In a pool robot an upright propeller lifts filtered water out through the deck. It needs a close-fitting shroud, or much of its pressure is lost round the blade tips.

Datum: the end faces of four mounting bosses, z = 0, on the propeller's axis; z points up.
- Propeller: 52 mm across, z 3 to 20, 2,800 rpm.
- Bosses: 6.8 mm across at their ends, on a 39 mm radius at 45°, 135°, 225° and 315°, with pilots for ST3.5 screws.
- A ring of guard bars, from 29.5 to 34.5 mm radius, ends at z −0.3. Water enters between them from the sides.
- The deck has a collar over the outlet: 59 mm bore, mouth at z 19, roof at z 24.5, with a 55 mm passage beyond. The deck is lowered on blind.
- Flow about 10 m³/h upward.
- Chlorinated water, 10 to 35 °C.
- 20,000 a year.

Tip clearance is what this part is for. I bore it 54 mm at the top, which leaves 1 mm round the blades, and the mould's 0.6° of draft opens that to about 1.2 mm at their lower edge. Much less would risk a rub, since propeller and duct are located separately.

Water comes in sideways between the bars and has to turn upward, so the lower edge is rounded by 3 mm to keep the flow on the wall.

It is an ABS moulding with a 2 mm wall, because the jet's forces are only a few newtons. A flange 2.5 mm thick reaches to 33.5 mm radius and roofs over most of the guard bars' width. Four lugs carry it out to the screws.

The tube is 24 mm high, so its top stands 5 mm inside the deck's collar with 0.5 mm of room around and above. Its upper edge is bevelled to find the collar when the deck comes down.

The part in CadQuery (millimetres):

```python
"""Duct."""

from math import radians, tan
import cadquery as cq

WALL = 2.5
LEAST_DRAFT = 0.6
MID_HOLE = 3.9
DUCT_BORE = 54
DUCT_Z = (181, 205)
DUCT_LUG_R = 39


def lean(length, angle):
    return abs(length) * tan(radians(angle))


r, height = DUCT_BORE / 2, DUCT_Z[1] - DUCT_Z[0]
slim = lean(height, LEAST_DRAFT)
section = [
    (r + slim, 0),
    (r + 6.5, 0),
    (r + 6.5, WALL),
    (r + 2 + slim, WALL),
    (r + 2, height - 0.8),
    (r + 1.3, height),
    (r, height),
]
duct = (
    cq.Workplane("XZ")
    .polyline(section)
    .close()
    .revolve(360, (0, 0, 0), (0, 1, 0))
    .faces("<Z")
    .edges(cq.selectors.RadiusNthSelector(0))
    .fillet(3)
)

lug_start, lug_end = r + 3.5, DUCT_LUG_R + 4.5
lugs = (
    cq.Workplane("XY")
    .polarArray((lug_start + lug_end) / 2, 45, 360, 4)
    .rect(lug_end - lug_start, 9)
    .extrude(WALL)
    .edges("|Z")
    .fillet(2)
)
holes = (
    cq.Workplane("XY")
    .polarArray(DUCT_LUG_R, 45, 360, 4)
    .circle(MID_HOLE / 2)
    .extrude(WALL)
)

result = duct.union(lugs).cut(holes)
```
